Gloved fingers, no tools: that is how users release the sample tray of a clinostat. The tray's ear, 1 mm thick with a 5.5 mm hole, lies on the table over an M5 thread that runs through the 12 mm plate. Measured from that thread's axis, the tray's wall stands 6.5 mm away, with a 1 mm bend radius at its foot, and its top is 12.5 mm above the table. The screw holds against a pull of up to 10 N, must not come out on the plate's other face, and works at 37 °C and 95 % humidity. The table's other face takes one too, without an ear, so 120 are needed a year.

A knob big enough for gloves can't sit beside the tray's wall, 6.5 mm from the axis, so it has to sit above it. The neck is 13 mm long, which puts the Ø16 × 7 knob 14 mm above the table, 1.5 mm over the tray.

The neck is Ø9. That leaves 1 mm to the wall's bend and gives a shoulder wide enough to press on the ear round its 5.5 mm hole.

The M5 part is 10 mm long. Its tip stops 3 mm short of the plate's far face with the ear in place, and 2 mm short without it, so one screw suits both faces. A relief Ø3.9 × 1.5 under the neck lets the shoulder seat fully.

It is turned in one piece from stainless 303, and the knob is knurled. A pull of 10 N is nothing for an M5 thread.

The part in CadQuery (millimetres):

```python
"""Thumb screw. z = 0 is the neck's shoulder: 1 mm above the table where it presses on the ear, and on the table itself at the other face."""

import cadquery as cq

KNOB_D, KNOB_T, KNOB_NECK_D, KNOB_NECK_L = 16, 7, 9, 13
KNOB_THREAD, KNOB_THREAD_L, KNOB_RELIEF_D, KNOB_RELIEF_L = 5, 10, 3.9, 1.5

result = (
    cq.Workplane("XY")
    .circle(KNOB_NECK_D / 2)
    .extrude(KNOB_NECK_L)
    .faces(">Z")
    .workplane()
    .circle(KNOB_D / 2)
    .extrude(KNOB_T)
    .faces(">Z")
    .edges()
    .chamfer(0.8)
    .faces("<Z")
    .workplane()
    .circle(KNOB_RELIEF_D / 2)
    .extrude(KNOB_RELIEF_L)
    .faces("<Z")
    .workplane()
    .circle(KNOB_THREAD / 2)
    .extrude(KNOB_THREAD_L - KNOB_RELIEF_L)
    .faces("<Z")
    .edges()
    .chamfer(0.5)
)
```
